This part carries a rope hoist under a hollow crane rail and rolls along with it. Heights count from the rail's underside. The rail has a slot 16.6 mm wide through its 8 mm floor, and is clear inside up to 79 mm. Two 20 mm wheel axles lie 43 mm up, 200 mm apart. Two guide rollers, 16 mm across and 5 mm thick on M5 screws, turn about upright axes inside the slot, 290 mm apart. Below the rail, a clevis 10 mm wide takes two M12 bolts 90 mm apart, 28.5 mm down; its floor lies 24 mm below the bolts. The rope hangs off-centre, so one bolt pulls down with 1.4 kN, the other pushes up with 0.3 kN, and one axle carries 940 N. Fully lowered, the load also tilts the part sideways with 38 N m. At the ends of travel the part runs into 40 mm rubber buffers at axle height. 500 a year.

One upright plate can reach through the slot and hold everything, so I need no welded trolley. S235 at 9.53 mm leaves 3.5 mm each side in the slot and fits the clevis with 0.5 mm of play.

Bending is mild: 940 × 55 = 52 N m on a depth of 111 mm gives 3 MPa, and the 38 N m tilt on 260 mm of width gives 10 MPa. The thickness serves the joints instead: it gives the pressed axles a seat, and leaves 2.3 mm of metal each side of the M5 threads in its edge.

An ear beyond each axle has its lower edge at 7.5 mm, which puts the roller inside the slot's 8 mm lips. The ears' blunt ends, up to 63 mm high, meet the buffers.

The outline is laser cut and its edges are broken. The axle seats are reamed, as a cut edge is too rough for a press fit. Fits and threads are masked from the zinc.

The part in CadQuery (millimetres):

```python
"""Trolley plate, drawn lying flat: x runs along the rail from the plate's middle, y is the height above the rail's underside."""

import cadquery as cq

SIDES = (-1, 1)
PITCH = {3: 0.5, 4: 0.7, 5: 0.8, 6: 1, 8: 1.25, 10: 1.5, 12: 1.75, 16: 2}
CLEAR = {3: 3.4, 4: 4.5, 5: 5.5, 6: 6.6, 8: 9, 10: 11, 12: 13}
PLATE = 9.53
EDGE_BREAK = 0.3  # on the open cut edges of tubes, rails and long plates, by hand before coating
RAIL_LIP = 8
BRIDGE_Z = 2350
WHEEL_D = 70
AXLE_D = 20
AXLE_Z = RAIL_LIP + WHEEL_D / 2
TROLLEY_AXLE = 100
EAR_FROM, EAR_ROLLER, EAR_END, EAR_Z, CARRIER_TOP = 30, 45, 55, 7.5, 63  # three lengths beyond the axle, then two heights above the rail's underside
DRUM_Z = 2115
HOUSING_TOP = 173
LUG = (140, 45)
LUG_BOLT_X = 45
LUG_BOLT_Z = 24


def both_sides(half):
    """Half an outline, completed by its mirror image."""
    return [*half, *((-x, y) for x, y in reversed(half))]


def tap(body, plane, places, d, depth):
    """Blind threads, drilled three pitches deeper."""
    core = round(d - PITCH[d] + 0.01, 1)
    return body.copyWorkplane(plane).pushPoints(places).cboreHole(core, d, depth, depth + 3 * PITCH[d])


def carrier(axle, below, *patterns):
    """A plate that hangs through a rail's slot from two axles, with an ear for a guide roller at each end."""
    # x, y and corner radius
    half = [*below, (axle + EAR_FROM, EAR_Z, 3), (axle + EAR_END, EAR_Z, 2), (axle + EAR_END, CARRIER_TOP, 6)]
    plate = cq.Workplane("XY").polyline(both_sides([(x, y) for x, y, _ in half])).close().extrude(PLATE)
    for x, y, radius in half:
        corners = [
            plate.edges("|Z").edges(cq.selectors.NearestToPointSelector((i * x, y, PLATE / 2))).val()
            for i in SIDES
        ]
        plate = plate.newObject(corners).fillet(radius)
    plate = plate.faces("|Z").edges().chamfer(EDGE_BREAK)

    top = cq.Workplane("XY", origin=(0, 0, PLATE))
    for spots, d in (([(i * axle, AXLE_Z) for i in SIDES], AXLE_D), *patterns):
        plate = plate.copyWorkplane(top).pushPoints(spots).hole(d)

    ears = cq.Workplane("XZ", origin=(0, EAR_Z, 0))
    return tap(plate, ears, [(i * (axle + EAR_ROLLER), PLATE / 2) for i in SIDES], 5, 12)


bolt = DRUM_Z + HOUSING_TOP + PLATE + LUG_BOLT_Z - BRIDGE_Z

result = carrier(
    TROLLEY_AXLE,
    [(LUG[0] / 2, bolt - 20, 8), (TROLLEY_AXLE + EAR_FROM, -14, 8)],
    ([(i * LUG_BOLT_X, bolt) for i in SIDES], CLEAR[12]),
)
```
